- Locks the setting of a small air throttle by finger, without tools.
- It runs on the throttle's needle, M4 x 0.5, and jams against a fixed guide 11 mm across. The guide's top face is the datum.
- Above it, on the same needle, sits a knob 8.2 mm across. The knob's underside is 2.9 mm above the datum with the needle shut and 7.9 mm with it fully open.
- With the needle shut, the nut must still back off by one turn.
- It must be easier to grip than the knob, yet stay inside the 12 mm hexagon below.
- Tightening torque: about 0.3 N m.
- Dry indoor air. 12,000 a year.

For finger grip the nut should be tall and wide, but the shut knob comes down to 2.9 mm. The nut is 3.1 mm high with a recess in its top, 0.7 mm deep and 9 mm across at the rim, into which the knob dips. The threaded part is 2.4 mm high, so 0.5 mm stays free above it: one turn of the thread.

At 11 mm it matches the guide and stays inside the hexagon, and it is clearly wider than the knob. Round the rim are 28 flat-topped teeth with even flanks, 0.25 mm deep, which grip alike both ways. At 0.3 N m the fingers need about 0.3 / 0.0055 = 55 N of grip in all, which a smooth rim could let slip.

Die casting in zinc forms teeth, recess and a cored hole in one shot, which pays at 12,000 a year. The rim has 1 degree of draft to leave the die. Only the M4 x 0.5 thread is cut afterwards, and nickel plating covers the casting.

The model, in build123d:

```python
"""Lock nut."""

import math
from build123d import *

EDGE = 0.3  # the recess is this much narrower across its floor than at its rim
NEEDLE_D = 4
NUT_D, NUT_H, NUT_RECESS_D, NUT_RECESS, NUT_TEETH, NUT_TOOTH = 11, 3.1, 9, 0.7, 28, 0.25
DRAFT = math.tan(math.radians(1))


def half_section(points, plane=Plane.XZ):
    """A half section through (diameter, height) points, to revolve."""
    with BuildSketch(plane) as sketch:
        Polygon(*[(d / 2, z) for d, z in points], align=None)
    return sketch.sketch


hole = NEEDLE_D

with BuildPart() as nut:
    for z, d in ((0, NUT_D), (NUT_H, NUT_D - 2 * DRAFT * NUT_H)):
        with BuildSketch(Plane.XY.offset(z)):  # serrations for the fingers
            Polygon(*[Vector(d / 2 - NUT_TOOTH * (k % 3 == 2), 0).rotate(Axis.Z, (k // 3 + (0, 0.3, 0.65)[k % 3]) * 360 / NUT_TEETH) for k in range(3 * NUT_TEETH)], align=None)
    loft(ruled=True)
    revolve(half_section([(0, 0), (hole, 0), (hole, NUT_H - NUT_RECESS), (NUT_RECESS_D - EDGE, NUT_H - NUT_RECESS), (NUT_RECESS_D, NUT_H), (0, NUT_H)]), Axis.Z, mode=Mode.SUBTRACT)

result = nut.part
```
